- Hangs under a small sliding saddle and takes the push of its lead screw.
- Datum: saddle underside, above the lug's middle.
- Lead nut: axis 26 mm below the datum, running front to back. Body 10.2 mm across and 11.5 mm long behind a flange of 22 mm; four M3 screws on an 11.3 mm square. The flange faces the front.
- Saddle: two M4 screws come down through it, 18 mm apart across the screw axis, and reach 8.5 mm below the datum.
- Home sensor: inductive, 5 mm across, fixed to the frame. Its nose is 15.5 mm left of the screw axis, 31 mm below the datum and 9 mm in front of the lug's middle. It should see the lug from 0.5 mm when the saddle is 4.5 mm forward.
- Thrust up to 245 N.
- The base plate lies 49 mm below the datum.
- 200 pieces a year.

The sensor fixes the width: a side face 15 mm from the axis makes the block 30 mm wide. So the lug is its own target, with no extra flag. It is 12 mm thick, which hides the nut's 11.5 mm body and brings the front face past the sensor's middle at the forward end.

It hangs 39 mm down. That covers the sensor's nose and leaves 10 mm above the base.

The thrust acts 26 mm below the saddle: 245 x 26 = 6.4 N·m. At the root, with the two threads taken off, the stress is about 12 MPa. Prying over half the thickness, each M4 screw sees some 530 N, which is no trouble.

The nut sits in a 10.4 mm hole, so its flange and screws locate it and it can be aligned before tightening. The block is milled from 6061-T6 and anodised.

The part in CadQuery (millimetres):

```python
"""Nut lug. The origin is the middle of its bottom face, 39 mm below the brief's datum; z points up and -y to the front."""

import cadquery as cq

PLATE = 12
DECK_GUIDE_TOP = 14
NUT_8_BODY, NUT_8_HOLES = 10.2, 11.3
DECK_Z = 84
CHANNEL_DEPTH = 9
DECK_RAIL_Z = DECK_Z + CHANNEL_DEPTH
CAR_SEAT_DEPTH = 1
SADDLE_TOP = DECK_RAIL_Z - DECK_GUIDE_TOP + CAR_SEAT_DEPTH
SADDLE_Z = SADDLE_TOP - PLATE
CROSS_MOTOR_Z = 42
LUG_W, LUG_Z = 30, 29
LUG_H = SADDLE_Z - LUG_Z
PITCH = {4: 0.7}

LUG_SCREW_D, LUG_SCREW_L = 4, 16
LUG_SCREW_SEAT = SADDLE_TOP - 4.5
CROSS_NUT_SCREW_D = 3

# Tapped holes, 1.5 pitches deeper than the screws reach
LUG_TAP_DEPTH = LUG_SCREW_L + 1.5 * PITCH[LUG_SCREW_D] - (LUG_SCREW_SEAT - SADDLE_Z)

lug = cq.Workplane("XY").box(LUG_W, PLATE, LUG_H, centered=(True, True, False))

# Cross nut: its body and its screws pass through from the front
front = cq.Workplane("XZ", origin=(0, -PLATE / 2, CROSS_MOTOR_Z - LUG_Z))
lug = (
    lug.copyWorkplane(front)
    .hole(NUT_8_BODY + 0.2)
    .copyWorkplane(front)
    .rarray(NUT_8_HOLES, NUT_8_HOLES, 2, 2)
    .hole(CROSS_NUT_SCREW_D)
)

# Lug screws, from the saddle above
lug = (
    lug.copyWorkplane(cq.Workplane("XY", origin=(0, 0, LUG_H)))
    .pushPoints([(-9, 0), (9, 0)])
    .hole(LUG_SCREW_D, LUG_TAP_DEPTH)
)

result = lug
```
